Design the landing gear of an 11.5 g indoor helicopter, which must also guard its lowest gear and keep two motors from sliding out. In mm from the mast (x aft, y right) and floor (z), it is held by two Ø1.2 × 4 screws from below at x ±10.2, on faces at z 7.6. The Ø10.9 gear turns at z 6.9 to 8.1, its Ø3.1 hub reaching down to z 5.4, and a Ø2.9 pinion at x 6.16, y −1.3 reaches down to z 6.1. The Ø6 motors stand at x ∓6.16, y −1.3, with undersides at z 10.2 and 9.0. A lamp at x −5.9, y 6 hangs to z 1.9 and should not hit the floor in a 10 cm drop. The width limit is 23 mm, and 200,000 are needed yearly.

The drop brings 0.113 N × 100 mm = 11 mJ, which the legs should take by springing. I use PA6 and two thin arches, 1.4 mm wide and 0.9 mm thick, with rounded knees. Whether they stop short of the lamp's 1.9 mm must be tested.

The runners are 1.2 mm round on a 15.8 mm track, with tips that rise 1.6 mm at the front. A 1.8 mm collar thickens each joint with a leg. That makes the unit 17.6 mm wide.

Between the arches hangs a dish of 6.3 mm radius under the 5.45 mm gear. Its rim ends 0.2 mm below the teeth. A window in its floor leaves the hub free, and a 3.6 mm hole clears the pinion. Two 1 mm posts end 0.1 mm under the motors, so the cans can't creep down.

It is all one moulding: the core rises between the legs and the other half dips into the dish.

The model, in CadQuery:

```python
"""Skids."""

from math import radians, sqrt, tan
import cadquery as cq

WALL = 0.7
DRAFT = 1.0
PLAY = 0.1
SLOPE = tan(radians(DRAFT))
SCREW_HEAD_D = 2.3
CLEAR_D = 1.3
MODULE = 0.3
GEAR_TEETH = 35
PINION_TEETH = 7
CENTRES = MODULE * (GEAR_TEETH + PINION_TEETH) / 2
MOTOR_L = 12
MOTOR_Y, REAR_MOTOR_Z = -1.3, 9.0  # both motors stand off to the left of the mast
MOTOR_X = sqrt(CENTRES ** 2 - MOTOR_Y ** 2)
REAR_MOTOR = (MOTOR_X, MOTOR_Y)
TRAY_Z = 22.2
SKID_SCREW_X, SEAT_Z = (-10.2, 10.2), 7.6
TRACK, RUNNER_D, COLLAR_D, COLLAR_L, RUNNER_END, TIP_X, TIP_RISE, TIP_BEND_X = 15.8, 1.2, 1.8, 1.7, 10.0, -19.5, 1.6, -14.5
RUNNER_Z = COLLAR_D / 2
LEG_X, LEG_Y, LEG_WIDTH, LEG_T, KNEE_R = (-9.8, 7.4), 7.2, 1.4, 0.9, 2.3
ANKLE_Z, ANKLE_R = 3.0, 4  # the legs flare out to the runners, but don't tuck in under their knees
GUARD_R, GUARD_Z, GUARD_TOP = 6.3, 4.7, SEAT_Z - LEG_T
GUARD_WINDOWS = [(-2.2, 2.4, -4.0, 4.0), (-5.0, -3.6, -1.5, 1.5)]
GUARD_TONGUE_W, GUARD_BRIDGE, PINION_ROOM_D, PAD_D = 5.0, (0, LEG_X[1], -4.1, 2.5), 3.6, 3.4
KEEPERS, KEEPER_D = [((-8.5, -1.8), TRAY_Z - MOTOR_L), ((8.3, -2.5), REAR_MOTOR_Z)], 1.0  # a post under each main motor keeps it in its seat


def block(x0, x1, y0, y1, z0, z1):
    centre = ((x0 + x1) / 2, (y0 + y1) / 2, z0)
    return cq.Workplane("XY", origin=centre).rect(x1 - x0, y1 - y0).extrude(z1 - z0)


def disc(at, d, z0, z1):
    return cq.Workplane("XY", origin=(*at, z0)).circle(d / 2).extrude(z1 - z0)


def taper(start, end, d):
    """A drafted round boss that is d across at its end."""
    way = cq.Vector(*end) - cq.Vector(*start)
    return cq.Workplane(obj=cq.Solid.makeCone(d / 2 + way.Length * SLOPE, d / 2, way.Length, cq.Vector(*start), way))


def arch(x, inset):
    """All that lies under the legs' outer face moved in by inset."""
    foot, ankle, top = TRACK / 2 - inset, LEG_Y - inset, SEAT_Z - inset
    right = [(foot, RUNNER_Z), (ankle, ANKLE_Z), (ankle - (top - ANKLE_Z) * SLOPE, top)]
    return (
        cq.Workplane("YZ", origin=(x - LEG_WIDTH / 2, 0, 0))
        .polyline(right + [(-y, z) for y, z in right[::-1]])
        .close()
        .extrude(LEG_WIDTH)
        .edges("|X")
        .filter(lambda e: abs(e.Center().z - ANKLE_Z) < 0.01)
        .fillet(ANKLE_R + inset)
        .edges("|X")
        .filter(lambda e: abs(e.Center().z - top) < 0.01)
        .fillet(KNEE_R - inset)
    )


def runner_line(y):
    return (
        cq.Workplane("XZ", origin=(0, y, 0))
        .moveTo(RUNNER_END, RUNNER_Z)
        .lineTo(TIP_BEND_X, RUNNER_Z)
        .tangentArcPoint((TIP_X, RUNNER_Z + TIP_RISE), relative=False)
    )


def guard_dish(inset, z0):
    """The dish under the bottom gear, with its tongue to the front cross bar."""
    front = SKID_SCREW_X[0] + SCREW_HEAD_D / 2 + 0.15 + inset if inset else LEG_X[0]
    tongue = block(front, 0, inset - GUARD_TONGUE_W / 2, GUARD_TONGUE_W / 2 - inset, z0, GUARD_TOP)
    return disc((0, 0), 2 * (GUARD_R - inset), z0, GUARD_TOP).union(tongue)


def rear_plate():
    x0, x1, x2 = LEG_X[1] - LEG_WIDTH / 2, LEG_X[1] + LEG_WIDTH / 2, SKID_SCREW_X[1] + 1.2
    return (
        cq.Workplane("XY", origin=(0, 0, GUARD_TOP))
        .polyline([(x0, -4.8), (x1, -4.8), (x2, -1.2), (x2, 1.2), (x1, 4.8), (x0, 4.8)])
        .close()
        .extrude(SEAT_Z - GUARD_TOP)
        .union(disc((SKID_SCREW_X[1], 0), PAD_D, GUARD_TOP, SEAT_Z))
    )


def make_skids():
    # Gear guard, hung from both cross bars
    skids = guard_dish(0, GUARD_Z).faces("<Z").edges("%CIRCLE").fillet(0.5)
    skids = skids.union(block(*GUARD_BRIDGE, GUARD_TOP - WALL, GUARD_TOP))
    skids = skids.cut(guard_dish(WALL, GUARD_Z + WALL))
    for window in GUARD_WINDOWS:
        skids = skids.cut(block(*window, GUARD_Z, GUARD_TOP).edges("|Z").fillet(0.3))
    # Two arches, each a cross bar with two legs
    for x in LEG_X:
        skids = skids.union(arch(x, 0).cut(arch(x, LEG_T)))
    skids = skids.union(rear_plate())
    skids = skids.union(disc((SKID_SCREW_X[0], 0), PAD_D - 0.6, GUARD_TOP, SEAT_Z))
    skids = skids.cut(disc(REAR_MOTOR, PINION_ROOM_D, GUARD_Z, SEAT_Z))
    for x in SKID_SCREW_X:
        skids = skids.cut(disc((x, 0), CLEAR_D, GUARD_TOP, SEAT_Z))
        skids = skids.cut(disc((x, 0), SCREW_HEAD_D + 0.3, GUARD_Z, GUARD_TOP))
    for (at, motor_z), foot in zip(KEEPERS, (GUARD_Z + WALL, SEAT_Z)):
        skids = skids.union(taper((*at, foot), (*at, motor_z - PLAY), KEEPER_D))
    # Runners with a collar at each leg
    for y in (-TRACK / 2, TRACK / 2):
        runner = (
            cq.Workplane("YZ", origin=(RUNNER_END, y, RUNNER_Z))
            .circle(RUNNER_D / 2)
            .sweep(runner_line(y))
            .faces("%PLANE")
            .edges()
            .fillet(0.4)
        )
        for x in LEG_X:
            collar = cq.Workplane("YZ", origin=(x - COLLAR_L / 2, y, RUNNER_Z)).circle(COLLAR_D / 2).extrude(COLLAR_L)
            runner = runner.union(collar)
        skids = skids.union(runner)
    return skids


result = make_skids()
```
